Pans 20 mm wide and 3.5 mm high ride on a conveyor belt in three lanes at 35 mm pitch. Four straight guides part and border the lanes. Needed: 4,000 a year.

Datum: the end stop's face, y against the belt's travel; z from the guide's underside, 0.5 mm above the belt; mm.
- Pans need about 1 mm of side play in all, and slide along the guides all day.
- Cross bars, 12 wide and 8 high, lie under the guides' tops at y = 54 and 766, from z = 0 to 8, with an M3 thread under each guide.
- A loading plate is screwed up against the underside by an M4 at y = 809.
- Lanes run from the stop to y = 825.
- A pick-up tool passes over the guides at z = 16.3.

A 35 mm pitch less 20 mm of pan and 1 mm of play leaves 14 mm, so the guide is 14 mm square bar, 824.5 mm long. It ends 0.5 mm before the stop, so that it never holds the stop off its place. Its top lies 2.3 mm below the passing tool.

Square 6061 bar needs only sawing, two notches and three holes, which suits 4,000 a year. The notches are 12.2 mm wide and 8 mm high; they drop over the cross bars and set the guide's place along the belt. The 6 mm left above takes a countersunk M3, whose head lies flush with the top face.

The M4 thread for the loading plate is 8 mm deep from below and leaves the top closed. The aluminium is left bare; its wear under the pans' rubbing is to be tested.

The part in build123d (millimetres):

```python
"""Lane bar. Here y runs with the belt's travel, and the end stop's face lies at y = 135; z is as in the brief."""

import math
from collections import namedtuple
from build123d import *

UP = (0, 0, 1)
DOWN = (0, 0, -1)
CUT = Mode.SUBTRACT
PITCH = {3: 0.5, 4: 0.7, 5: 0.8, 6: 1, 8: 1.25, 32: 1.5}
TAP_DRILL = {3: 2.5, 4: 3.3, 5: 4.2, 6: 5, 8: 6.8, 32: 30.5}
CLEARANCE = {3: 3.4, 4: 4.5, 5: 5.5, 6: 6.6, 8: 9}
Holes = namedtuple("Holes", "spots way d depth through tap ream sink bore", defaults=(False, False, False, 0, (0, 0)))


def clear(m, spots, way, depth, sunk=False, bore=(0, 0)):
    return Holes(spots, way, CLEARANCE[m], depth, through=True, sink=2.24 * m * sunk, bore=bore)


def tapped(m, spots, way, depth, through=False, bore=(0, 0)):
    return Holes(spots, way, m, depth, through=through, tap=True, bore=bore)


def grid(xs, ys):
    return [(x, y) for x in xs for y in ys]


def pair(half, middle=0):
    return middle - half, middle + half


def at_z(z, spots):
    return [(x, y, z) for x, y in spots]


def oblong(x0, x1, y0, y1, r=0):
    """Corners (x, y, radius) of a rounded rectangle, anticlockwise."""
    return [(x0, y0, r), (x1, y0, r), (x1, y1, r), (x0, y1, r)]


def centred(w, h, r=0, x=0, y=0):
    return oblong(*pair(w / 2, x), *pair(h / 2, y), r)


TAIL_Y = -642
CROSS_YS = (-631, 81)
STOP_Y = 135
MOUTH_Y = -690
LANE_BAR = 14
CROSS_BAR = (12, 8)
FENCE_END = STOP_Y - 0.5
FENCE_NOTCH = CROSS_BAR[0] + 0.2
INFEED_Y = -32
FENCE_INFEED_TAP = tapped(4, [(0, TAIL_Y + INFEED_Y, 0)], UP, 8)
FENCE_HOLES = clear(3, at_z(LANE_BAR, grid([0], CROSS_YS)), DOWN, LANE_BAR - CROSS_BAR[1], sunk=True)


def rounded_corners(corners):
    """For each corner (x, y, radius): where its arc starts, its middle, where it ends, and the radius, negative in a right turn."""
    arcs = []
    for k, (x, y, r) in enumerate(corners):
        here = Vector(x, y)
        back, ahead = ((Vector(*corners[i][:2]) - here).normalized() for i in (k - 1, (k + 1) % len(corners)))
        half = math.acos(back.dot(ahead)) / 2
        middle = here + (back + ahead).normalized() * (r / math.sin(half) - r)
        arcs.append((here + back * (r / math.tan(half)), middle, here + ahead * (r / math.tan(half)), math.copysign(r, ahead.cross(back).Z)))
    return arcs


def outline(corners, plane=Plane.XY):
    arcs = rounded_corners(corners)
    with BuildSketch(plane) as sketch:
        with BuildLine():
            for (start, middle, end, r), (following, *_) in zip(arcs, arcs[1:] + arcs[:1]):
                if r:
                    ThreePointArc(start, middle, end)
                if (following - end).length > 1e-6:
                    Line(end, following)
        make_face()
    return sketch.sketch


def prism(corners, z0, z1, mode=Mode.ADD, draft=0, plane=Plane.XY):
    """An outline extruded from z0 to z1, narrowing by its draft."""
    return extrude(outline(corners, plane.offset(z0)), z1 - z0, taper=draft, mode=mode)


def turned(profile, mode=Mode.ADD, x=0):
    """A profile of (radius, z) revolved about the upright axis at x."""
    with BuildSketch(Plane.XZ) as sketch:
        Polygon(*[(x + r, z) for r, z in profile], align=None)
    return revolve(sketch.sketch, Axis((x, 0, 0), UP), mode=mode)


def drill_size(holes):
    """Diameter and full-diameter depth of the drill that starts a hole."""
    if holes.tap:
        return TAP_DRILL[holes.d], holes.depth + 3 * PITCH[holes.d] * (not holes.through)
    if holes.ream:
        return round(holes.d - 0.2, 1), holes.depth + (not holes.through)
    return holes.d, holes.depth


def drill(*sets):
    for holes in sets:
        r, (core, deep) = holes.d / 2, drill_size(holes)
        mouth = [(r, 0)]
        if holes.sink:
            mouth = [(holes.sink / 2, 0), (r, holes.sink / 2 - r)]
        if holes.bore[0]:
            mouth = [(holes.bore[0] / 2, 0), (holes.bore[0] / 2, holes.bore[1]), (r, holes.bore[1])]
        run_on = [(core / 2, holes.depth), (core / 2, deep)] if deep > holes.depth else []
        with BuildPart() as tool:
            turned([(0, 0), *mouth, (r, holes.depth), *run_on, (0, deep + 0.3 * core * (not holes.through))])
        with Locations(*[Plane(spot, z_dir=holes.way) for spot in holes.spots]):
            add(tool.part, mode=CUT)


with BuildPart() as bar:
    prism(oblong(*pair(LANE_BAR / 2), MOUTH_Y, FENCE_END), 0, LANE_BAR)
    for y in CROSS_YS:
        prism(centred(LANE_BAR, FENCE_NOTCH, y=y), 0, CROSS_BAR[1], CUT)
    drill(FENCE_HOLES, FENCE_INFEED_TAP)

result = bar.part
```
